Three supply bottles feed one pump, each through its own solenoid valve. This piece joins them behind the rear panel. 1,500 a year.

Datum: the left fixing hole as seen from the machine's front, on the panel's inner face; x right, y to the rear, z up.

- Panel: 3.4 mm fixing holes at x 0 and 78; 10 mm holes for the three hose barbs at x 25, 42 and 59, all at z 0.
- Barbs: M5, threads 4.5 long.
- Valves: 16 x 26 mm faces, 38 tall, ports 8 apart on the long axis, M3 screws at (−5.5, −10) and (5.5, 10) from the centre.
- Pump inlet: forward, near x −4.
- Our plug closes long bores: M8 x 1, 15 deep, then 7 mm to a flat floor at 22.
- Room: x −13 to 100, y down to −38.

Buffer, 70% ethanol, up to 1 bar. The common passage must be cleanable.

A block with crossing holes is quickest to mill and drill; PVDF stands the liquids and holds the threads.

The valves stand in a row on top, 17 mm apart, directly over their barbs. Each barb's hole runs forward to its valve's rear port; the front ports all drop into one 4 mm gallery along the block. No hose is needed between them.

The gallery is drilled from the right end and stops under the outlet, at x 9, on the side nearest the pump. There is no dead end beyond it. The plug's floor lies at x 64, 3.7 mm past the last valve's port, and that sets the right end at x 86 and the length at 94 mm. Taking the plug out opens the whole gallery to a wire. It sits 22 mm deep and only 14 mm is free beyond the block's end, so the panel must first come off with the block on it.

The block is 28 mm deep, to carry the 26 mm valve faces, and 20 mm high. Two M3 threads in its back fix it to the panel.

The part in build123d (millimetres):

```python
"""Manifold. Three inlets, each through its valve into one gallery.

The origin is the middle of the top's left edge; the brief's datum lies at (8, 14, -10)."""

from build123d import *

BORE, BARB_M, BARB_TAP = 4, 5, 7  # the gallery is narrow enough to fill without trapping air
PLUG_D = 8
PLUG_TAP = 15
PLUG_SEAT = 22
MANIFOLD_SIZE = (94, 28, 20)
VALVES, VALVE_PORT, VALVE_HOLES, OUTLET, MANIFOLD_SCREWS = (33, 50, 67), 4, [(-5.5, -10), (5.5, 10)], 17, (8, 86)
GALLERY = (MANIFOLD_SIZE[0], -VALVE_PORT, -MANIFOLD_SIZE[2] / 2)  # its mouth
SCREW_TAP, SCREW_DRILL = 8.5, 10  # depths of the M3 holes
DOWN = (0, 0, -1)
LEFT = (-1, 0, 0)
FORE = (0, -1, 0)


def moved(points, by):
    return [(x + by[0], y + by[1]) for x, y in points]


def block(x, y, z):
    return Solid.make_box(x[1] - x[0], y[1] - y[0], z[1] - z[0], Plane((x[0], y[0], z[0])))


def bore(point, way, d, depth):
    return Solid.make_cylinder(d / 2, depth, Plane(point, z_dir=way))


def gallery(point, way, length):
    """A blind bore behind the thread and flat floor for a sealing screw."""
    return [bore(point, way, d, depth) for d, depth in ((PLUG_D, PLUG_TAP), (PLUG_D - 1, PLUG_SEAT), (BORE, length))]


def barb_seat(point, way, depth):
    return [bore(point, way, BARB_M, BARB_TAP), bore(point, way, 4.2, depth)]


def screw_seats(points, way):
    return [bore(point, way, d, depth) for point in points for d, depth in ((3, SCREW_TAP), (2.5, SCREW_DRILL))]


length, depth, height = MANIFOLD_SIZE
z = -height / 2
with BuildPart() as manifold:
    add(block((0, length), (-depth / 2, depth / 2), (-height, 0)))
    add([*gallery(GALLERY, LEFT, length - OUTLET), *barb_seat((OUTLET, -VALVE_PORT, 0), DOWN, -z)], mode=Mode.SUBTRACT)
    for x in VALVES:
        add(barb_seat((x, depth / 2, z), FORE, depth / 2 - VALVE_PORT), mode=Mode.SUBTRACT)
        add([bore((x, y, 0), DOWN, 2.5, -z) for y in (-VALVE_PORT, VALVE_PORT)], mode=Mode.SUBTRACT)
        add(screw_seats([(*p, 0) for p in moved(VALVE_HOLES, (x, 0))], DOWN), mode=Mode.SUBTRACT)
    add(screw_seats([(x, depth / 2, z) for x in MANIFOLD_SCREWS], FORE), mode=Mode.SUBTRACT)

result = manifold.part
```
